- Folding blade for the rotors of a spraying quadcopter that turn anticlockwise from above. Two per rotor, 2000 a year.
- Datum: middle of the pivot; the rotor shaft is 30 mm inboard.
- A bronze bush, 16 outside and 10 long, is fixed in the root. Washers 26 across bear on both faces, 10 apart.
- The hub's post comes to 23 from the pivot, and the blade swings past it by 104° back and 106° forward. There the neck just clears the heads of the hub's two screws: 8.5 across, 13 to each side of the rotor shaft, square to the line from shaft to pivot, with their tops 1 below the datum.
- Two blades must give 110 N at 2600 rpm for about 4.4 N m, and 274 N at full thrust, 3970 rpm.
- The next rotor's shaft is 1023 away, with a propeller of the same size.
- The pivot is sized for a pull of 4.1 kN at 3970 rpm.
- Sun to 50 °C at the blade, rain, farm chemicals. Propellers are balanced by removing material by hand.

Twist, taper and an eye in one piece, 2000 times a year, call for injection moulding, with the bush laid in the mould. PBT with 30% glass hardly takes up water, so weight and stiffness stay put in the rain.

The tip runs at a radius of 457 mm, which leaves 109 mm to the next propeller. Pitch falls from about 19° at 100 mm radius to 9° near the tip, and the chord from 79 mm at 130 mm radius to 32 mm. The tip turns down.

The root decides the strength. Its eye has a radius of 21.5 mm, 1.5 mm clear of the post. It is cored to a 6 mm web, so that it cools evenly, and the web runs into a 6 mm neck without a step. The pull alone gives about 4100 / (38 × 6) = 18 MPa there, and 4100 / (2 × 104) = 20 MPa across the eye beside the bush; bending comes on top and has to be tested. Two ribs stiffen the neck from above.

A pad, 40 × 11 mm and 0.5 mm high, stands under the blade at 230 mm radius. It is sanded down to balance the propeller.

CAD program (build123d, mm):

```python
"""Blade CCW."""

import math
from build123d import *

BLADE_AT = 30
ROOT_T = 10
ROOT_R = 21.5
ROOT_BUSH = (16, 12.05)
ROOT_WEB, ROOT_GROOVE, GROOVE_RAMP, GROOVE_FILLET = 6, (9.5, 18), 2, (3, 1)  # the eye's web, the radii between which it is cored out, and its inner flank
RIM_FADE = (0, 10)  # between these the eye's rim runs out into the neck, so that no step crosses it
ROOT_RIB = ((0, 19.7, 4.9), (56, 3, 2.2))  # two ribs on top draw together and sink into the blade: x, y and height of their ends
TRIM_PAD, TRIM_AT = (40, 11, 0.5), (230, 0)
BLADE_ROWS = [(39, 19, 0, -19, 0, 6), (52, 21, 0.4, -22, -0.6, 6), (76, 24, 5.5, -31, -7.5, 6.4), (100, 27, 9.5, -39, -13, 6.3), (130, 33, 12.5, -42, -13, 5.8),
              (165, 35, 12, -40, -10, 5.7), (230, 29, 11, -35, -3.5, 5.2), (320, 20, 10, -28, 1.5, 4.1), (400, 12, 6.5, -24, 1, 2.8), (436, 9, 4, -23, -1, 2.5),
              (444, 8, 1.5, -22, -3.5, 2.7), (451, 4, -5, -21, -9, 3.4), (458, -5, -15, -20, -17.5, 4)]
BLADE_TIP, BLADE_EDGE, CAMBER = 457, 0.9, 0.045
TANG_EDGE, TANG_END = 5.8, 100  # the edges are blunt at the root, and fine out toward this radius
Z = Vector(0, 0, 1)
CUT = Mode.SUBTRACT


def tan(a):
    return math.tan(math.radians(a))


def outline(points, plane=Plane.XY):
    return plane * Face(Wire.make_polygon([(u, v, 0) for u, v in points]))


def rod(at, way, d, length, draft=0.0):
    """A round pin from at along way, which narrows by its draft."""
    plane = Plane(origin=at, z_dir=way)
    return Solid.make_cone(d / 2, d / 2 - length * tan(draft), length, plane) if draft else Solid.make_cylinder(d / 2, length, plane)


def turned(profile, axis=Axis.Z):
    """A profile of (radius, height) points, revolved about z or x."""
    return Solid.revolve(outline(profile if axis == Axis.Z else [(h, -r) for r, h in profile], Plane.XZ), 360, axis)


def ring(outer, inner, z0, z1):
    return turned([(inner / 2, z0), (outer / 2, z0), (outer / 2, z1), (inner / 2, z1)])


def block(x0, x1, y0, y1, z0, z1):
    return Solid.make_box(abs(x1 - x0), abs(y1 - y0), abs(z1 - z0), Plane((min(x0, x1), min(y0, y1), min(z0, z1))))


def facets(planes, inset=0.0):
    """The convex body behind these (point, outward normal) planes, each moved in by inset."""
    body = block(-500, 500, -500, 500, -500, 500)
    for at, normal in planes:
        normal = Vector(normal).normalized()
        body = body.split(Plane(origin=Vector(at) - normal * inset, z_dir=normal), keep=Keep.BOTTOM)
    return body


def blade_rows():
    """The blade's rows at closer steps, on curves that pass through them and never overshoot."""
    rates = [[(v - u) / (b[0] - a[0]) for u, v in zip(a, b)] for a, b in zip(BLADE_ROWS, BLADE_ROWS[1:])]
    slopes = [rates[0], *([2 * p * q / (p + q) if p * q > 0 else 0 for p, q in zip(a, b)] for a, b in zip(rates, rates[1:])), rates[-1]]
    rows = []
    for a, b, p, q in zip(BLADE_ROWS, BLADE_ROWS[1:], slopes, slopes[1:]):
        h = b[0] - a[0]
        count = max(2, round(h / 16))
        for t in (k / count for k in range(count)):
            rows.append([(1 + 2 * t) * (1 - t) ** 2 * u + t * (1 - t) ** 2 * h * m + t * t * (3 - 2 * t) * v + t * t * (t - 1) * h * n for u, v, m, n in zip(a, b, p, q)])
    return rows + [list(BLADE_ROWS[-1])]


def camber_line(row, hand):
    """(x, y, z, thickness) along a section's mean line, from the leading to the trailing edge; x counts from the pivot."""
    r, y0, z0, y1, z1, thick = row
    rise = CAMBER * (y0 - y1) * min(1, max(0, r - BLADE_AT - ROOT_R) / 50)
    edge = BLADE_EDGE + (TANG_EDGE - BLADE_EDGE) * max(0, (TANG_END - r) / (TANG_END - BLADE_ROWS[0][0])) ** 2
    return [(r - BLADE_AT, hand * (y0 + (y1 - y0) * u), z0 + (z1 - z0) * u + 4 * rise * u * (1 - u), edge + (thick - edge) * 3.08 * math.sqrt(u) * (1 - u) ** 1.5)
            for u in (0, 0.04, 0.14, 0.33, 0.55, 0.78, 1)]


def blade_section(row, hand):
    line = camber_line(row, hand)
    upper, lower = ([Vector(x, y, z + s * t / 2) for x, y, z, t in line] for s in (1, -1))
    steps = list(range(len(line)))
    return Wire([Edge.make_spline(upper, parameters=steps), Edge.make_line(upper[-1], lower[-1]), Edge.make_spline(lower[::-1], parameters=steps), Edge.make_line(lower[0], upper[0])])


def root_eye():
    """A web between the ring round the bush and the rim, with both its corners rounded."""
    (inner, outer), top, floor = ROOT_GROOVE, ROOT_T / 2, ROOT_WEB / 2
    half = [(ROOT_R - 0.1, top - 1), (ROOT_R - 1.1, top), (outer + 0.1, top), (outer, floor), (inner + GROOVE_RAMP, floor), (inner, top), (0, top)]
    section = outline([*((r, -z) for r, z in half[::-1]), (ROOT_R, 0), *half], Plane.XZ)
    for at, radius in zip((inner + GROOVE_RAMP, outer), GROOVE_FILLET):
        section = section.fillet_2d(radius, [v for v in section.vertices() if abs(v.X - at) < 0.01])
    slope = (top - floor) / (RIM_FADE[1] - RIM_FADE[0])
    fade = facets([((RIM_FADE[0], 0, s * top), (slope, 0, s)) for s in (1, -1)])
    return Solid.revolve(section, 360, Axis.Z).cut(ring(2 * ROOT_R + 2, 2 * (outer - 1.5), -top - 1, top + 1).cut(fade, block(-40, 40, -40, 40, -floor, floor)))


def root_rib(side):
    return Solid.make_loft([Wire.make_polygon([(x, side * y + u, w) for u, w in ((1.2, 1), (0.7, z), (-0.7, z), (-1.2, 1))]) for x, y, z in ROOT_RIB], ruled=True)


hand = 1

span = Solid.make_loft([blade_section(row, hand) for row in blade_rows()])
with BuildPart() as blade:
    add(span)
    split(bisect_by=Plane.YZ.offset(BLADE_TIP - BLADE_AT), keep=Keep.BOTTOM)
    with BuildSketch(Plane.XY.offset(-20)) as pad:
        with Locations((TRIM_AT[0] - BLADE_AT, hand * TRIM_AT[1])):
            SlotOverall(*TRIM_PAD[:2])
    add(extrude(pad.sketch, 40, mode=Mode.PRIVATE) & (Pos(0, 0, -TRIM_PAD[2]) * span))
    add(root_eye())
    add([root_rib(side) for side in (1, -1)])
    add(rod((0, 0, -ROOT_T), Z, ROOT_BUSH[0], 2 * ROOT_T), mode=CUT)  # moulded over its bush

result = blade.part
```
